- Two of these hold the ends of six lithium-ion cells in a mower's battery pack.
- Cells: type 18650, 18.4 mm over the sleeve and 65 mm long, in two rows of three at a pitch of 19.5 mm both ways. The plus pole stands 1.2 mm above the cell's rim; plus and minus ends alternate, three of each at either end of the pack.
- Datum: the pack's middle, and the plane of the cell ends.
- Welded straps, 7 mm wide, lie on the cell ends along the lines between neighbouring centres.
- The bay allows 61.1 mm along the rows, 42 mm across them, and 2.5 mm beyond the cell ends, but only 1.6 mm where four cells meet, since ribs on the battery cover stand there.
- The pack weighs about 0.3 kg, and gets knocks when the mower hits something or is dropped into a car boot.
- A failing cell must not set the holder alight.
- 40,000 a year.

Next to lithium cells the plastic must put itself out, so I mould the holder in PC-ABS of class V0. It is a plate of 60.9 × 41.4 mm, 8 mm deep, with six bores of 18.7 mm. The pitch leaves webs of 0.8 mm between them, which the draft thins to 0.65 mm at the open side, enough to keep the cells' sleeves apart. A plastic has its class only down to a stated thickness, so the grade must be V0 at 0.65 mm or less.

The cells need an end stop that leaves their poles free for the straps. Two round pads, 12.2 mm across and 1.5 mm high, stand where four cells meet. Each reaches about 1.5 mm over the rims of its four cells, and clears the straps on all sides by 0.15 mm. Pads of one thickness would stop only the minus ends: the rim of a plus end lies 1.2 mm short of them, so in a knock the cell could slide that far, with only its welded straps to hold it. So the pads are 1.2 mm thicker toward the cells over the three bores that take plus ends. Turned over about its long axis, the same holder fits the pack's other end.

A 5 mm hole through each pad thins the plastic between the four bores to about 1.9 mm, so it doesn't sink. The six places where two bores meet a straight side would be up to 6.3 mm thick if they were solid, and would sink or hold voids. So each has a 3.2 mm hole right through, midway between the two bores and 3.1 mm in from the side. It leaves 1.3 to 1.6 mm to the side and to both bores, and about 3.7 mm at the thickest, in the corners between them. The corners have a radius of 10.5 mm and follow the cells. Along the rows only 0.1 mm a side is left in the bay, and the pads leave as little to the ribs on the battery cover, so the plate's length and the pads' height need watching.

The model, in build123d:

```python
"""Cell holder."""

import math
from build123d import *

CELL_PITCH = 19.5


def rect(x0, x1, y0, y1, r=0):
    return [(x0, y0, r), (x1, y0, r), (x1, y1, r), (x0, y1, r)]


def lean(height, angle):
    return abs(height) * math.tan(math.radians(angle))


def grown(points, grow):
    """The corners of a closed outline moved outward, each with the angle that it turns through."""
    ps = [Vector(p[0], p[1]) for p in points]
    hand = math.copysign(1, sum(a.cross(b).Z for a, b in zip(ps, ps[1:] + ps[:1])))
    out = []
    for a, p, b in zip(ps[-1:] + ps, ps, ps[1:] + ps[:1]):
        u, v = (p - a).normalized(), (b - p).normalized()
        out.append((p + Vector(u.Y + v.Y, -u.X - v.X) * (hand * grow / (1 + u.dot(v))), hand * math.atan2(u.cross(v).Z, u.dot(v))))
    return out


def offset_outline(points, grow):
    """Corners (x, y, radius) moved outward."""
    return [(p.X, p.Y, max(old[2] + math.copysign(1, turn) * grow, 0.4) if len(old) > 2 and old[2] else 0) for (p, turn), old in zip(grown(points, grow), points)]


def rounded(points, z=0, grow=0):
    """A closed outline through corners (x, y, radius)."""
    corners, radii, edges, ends = grown(points, grow), [r for _, _, r in offset_outline(points, grow)], [], []
    for k, (p, turn) in enumerate(corners):
        u, v = (corners[k - 1][0] - p).normalized(), (corners[(k + 1) % len(corners)][0] - p).normalized()
        r = radii[k]
        p, back = p + Vector(0, 0, z), r * abs(math.tan(turn / 2))
        ends.append((p + u * back, p + (u + v).normalized() * (r / math.cos(turn / 2) - r) if r else p, p + v * back))
    for arc, following in zip(ends, ends[1:] + ends[:1]):
        if (arc[0] - arc[2]).length > 1e-6:
            edges.append(Edge.make_three_point_arc(*arc))
        edges.append(Edge.make_line(arc[2], following[0]))
    return Wire(edges)


def column(wire, z0=40, z1=300):
    return Solid.extrude(Face(wire).translate((0, 0, z0)), (0, 0, z1 - z0))


def prism(points, z0, z1, draft=0, grow=0):
    """An outline carried from z0 to z1, and narrowing on the way by its draft."""
    if not draft:
        return column(rounded(points, 0, grow), z0, z1)
    return Solid.make_loft([rounded(points, z0, grow), rounded(points, z1, grow - lean(z1 - z0, draft))], ruled=True)


def peg(d, z0, z1, draft=0, at=(0, 0)):
    """A round post, d across at z0, narrowing toward z1 by its draft."""
    plane = Plane((at[0], at[1], z0), (1, 0, 0), (0, 0, z1 - z0))
    return Solid.make_cone(d / 2, d / 2 - lean(z1 - z0, draft), abs(z1 - z0), plane) if draft else Solid.make_cylinder(d / 2, abs(z1 - z0), plane)


def Pad(points, z0, z1, draft=0, grow=0, mode=Mode.ADD):
    add(prism(points, z0, z1, draft, grow), mode=mode)


def Post(d, z0, z1, draft=0, mode=Mode.ADD):
    add(peg(d, z0, z1, draft), mode=mode)


def Bore(d, z0, z1, draft=0):
    add(peg(d, z0, z1, draft), mode=Mode.SUBTRACT)


def spots(places):
    return Locations(*[(p[0], p[1]) for p in places])


CELLS = [(u * CELL_PITCH, v * CELL_PITCH / 2) for u, v in ((-1, -1), (-1, 1), (0, 1), (0, -1), (1, -1), (1, 1))]  # in series

with BuildPart() as holder:
    Pad(rect(-1.5 * CELL_PITCH - 1.2, 1.5 * CELL_PITCH + 1.2, -CELL_PITCH - 1.2, CELL_PITCH + 1.2, 10.5), 0, 8, 0.6)
    with spots(CELLS[1::2]):  # these take plus ends
        Bore(18.7, 0, 8, -0.55)  # 18650 cell
    with GridLocations(CELL_PITCH, 0, 2, 1):
        Post(12.2, -1.5, 1.2)  # reaches in to the rims of the plus ends
    with spots(CELLS[::2]):  # these take minus ends, and cut the pads back to the plane of the cell ends
        Bore(18.7, 0, 8, -0.55)
    with GridLocations(CELL_PITCH, 0, 2, 1):
        Bore(5, -1.5, 8, -0.55)
    # holes where two bores meet a straight side, 3.1 in from it, so that the plastic doesn't sink
    with GridLocations(CELL_PITCH, 2 * (CELL_PITCH + 1.2 - 3.1), 2, 2):
        Bore(3.2, 0, 8, -0.55)
    with GridLocations(2 * (1.5 * CELL_PITCH + 1.2 - 3.1), 0, 2, 1):
        Bore(3.2, 0, 8, -0.55)

result = holder.part
```
